This is the load-bearing body of an outdoor four-wheeled robot, 60 a year. Datum: centre of its underside, x lengthwise, z up.

- Axle housings bolt on at y = ±210.5: 66 mm spigots at x = ±309, z = 59, each with four M8 on a 76 mm square. Each may load the wall with 300 N m. Reinforcing plates will be welded behind them.
- Welded end walls start at x = ±415.
- A lid's gasket seats on it at z = 143.5. Ten M5 blind nuts (7 mm body, 10 mm head) sit at x = 0, ±201.5, ±403 and y = ±196, with foam all round each head.
- M6 press-in floor studs: (±60, ±122), (±70, ±141), (202.4, -22), (202.4, 138), (-202.4, 22), (-202.4, -138).
- A 4 mm hexagon key reaches adjusters from above at (-215, -197.5) and (215, 197.5).
- Rain and mud.

The body has to carry axle loads, keep water out and seat a lid. One folded channel does all three, with no seam along its lower edges. I choose 2.5 mm S235: it welds readily to the reinforcing plates, and laser and press brake need no tooling of their own.

Four bends form floor, sides and inward top flanges, each with a 2.5 mm inside radius. The flanges are bent first, then the walls.

The flanges are 24 mm wide, which leaves 19 mm flat beside the bend. A 10 mm nut head then has more than 4 mm of flat on either side for foam. The channel is 830 mm long, so the end walls close it at x = ±415.

Spigot holes are 66.4 mm and screw holes 9 mm, so the housings go in after welding and coating. The 5 mm key holes just pass a 4 mm hexagon key.

The model, in CadQuery:

```python
"""Tub. Floor, side walls and their top flanges, in one channel."""

from math import sqrt
import cadquery as cq

M6 = 6
M8_HOLE = 9
WHEELBASE = 618
TYRE_D = 414
AXLE_X = WHEELBASE / 2
AXLE_Z = TYRE_D / 2
SHEET, BEND_R = 2.5, 2.5
DECK_L = 844
DECK_W = 430
DECK_Z = 296
DECK_PLAY = 2
TUB_L, TUB_W = DECK_L - 2 * (SHEET + DECK_PLAY), DECK_W - 2 * (SHEET + DECK_PLAY)
CLEARANCE = 148
GASKET_GAP = 2
TOP_Z = DECK_Z - SHEET - GASKET_GAP
TUB_H, WALL_S, END_X = TOP_Z - CLEARANCE, TUB_W / 2, TUB_L / 2
TOP_FLANGE = 24
SCREW_X, SCREW_Y = 403, 196
SIDE_SCREWS = [(k * SCREW_X / 2, side * SCREW_Y) for k in range(-2, 3) for side in (-1, 1)]
RIVET_NUT_D = 7
FLANGE_SCREWS = 76
SPIGOT_HOLE = 66.4
PITCH = 12.7
TEETH = 21
SHORT_LINKS = 38
MOTOR_UP = 17
MOTOR_X = AXLE_X - sqrt(((SHORT_LINKS - TEETH) * PITCH / 2) ** 2 - MOTOR_UP ** 2)
IDLER_X = 80 - AXLE_X
POST_S = WALL_S - TOP_FLANGE
POST_T = 6
LEAD_X = 14
LEAD_S = POST_S + POST_T + 5
KEY_HOLE = 5
GUARD_STUDS = [(x, 141) for x in (-70, 70)]
BATTERY_W = 210
STRAP_X = 60
STRAP_STUD_S = BATTERY_W / 2 + 17
TRAY_STUDS = [(x, y) for x in (-STRAP_X, STRAP_X) for y in (-STRAP_STUD_S, STRAP_STUD_S)]
RESISTOR_Y = 58
RESISTOR_LUGS = 80
RESISTOR_STUDS = [(MOTOR_X, RESISTOR_Y + y) for y in (-RESISTOR_LUGS, RESISTOR_LUGS)]


def square_of(side):
    return [(x * side / 2, y * side / 2) for x in (-1, 1) for y in (-1, 1)]


FLOOR_STUDS = TRAY_STUDS + [(k * x, k * y) for k in (1, -1) for x, y in [(x, -s) for x, s in GUARD_STUDS] + RESISTOR_STUDS]
KEY_HOLES = [(k * (IDLER_X + LEAD_X), k * -LEAD_S) for k in (1, -1)]  # a hexagon key reaches each lead screw through one
SPIGOTS = [(side * AXLE_X, AXLE_Z - CLEARANCE) for side in (-1, 1)]
SPIGOT_SCREWS = [(x + dx, z + dz) for x, z in SPIGOTS for dx, dz in square_of(FLANGE_SCREWS)]

# a bent tube, opened between the top flanges
tub = (
    cq.Workplane("XY")
    .box(2 * (END_X - SHEET), TUB_W, TUB_H, centered=(True, True, False))
    .edges("|X").fillet(BEND_R + SHEET)
    .faces("|X").shell(-SHEET)
    .cut(cq.Workplane("XY", origin=(0, 0, TUB_H / 2)).rect(TUB_L, 2 * POST_S).extrude(TUB_H))
)

# axle spigots and their flange screws, through both walls
tub = (
    tub
    .cut(cq.Workplane("XZ").pushPoints(SPIGOTS).circle(SPIGOT_HOLE / 2).extrude(WALL_S, both=True))
    .cut(cq.Workplane("XZ").pushPoints(SPIGOT_SCREWS).circle(M8_HOLE / 2).extrude(WALL_S, both=True))
)

# floor studs
tub = tub.cut(cq.Workplane("XY").pushPoints(FLOOR_STUDS).circle(M6 / 2).extrude(SHEET))

# rivet nuts and key holes in the top flanges
top = cq.Workplane("XY", origin=(0, 0, TUB_H))
tub = (
    tub
    .cut(top.pushPoints(SIDE_SCREWS).circle(RIVET_NUT_D / 2).extrude(-SHEET))
    .cut(top.pushPoints(KEY_HOLES).circle(KEY_HOLE / 2).extrude(-SHEET))
)

result = tub
```
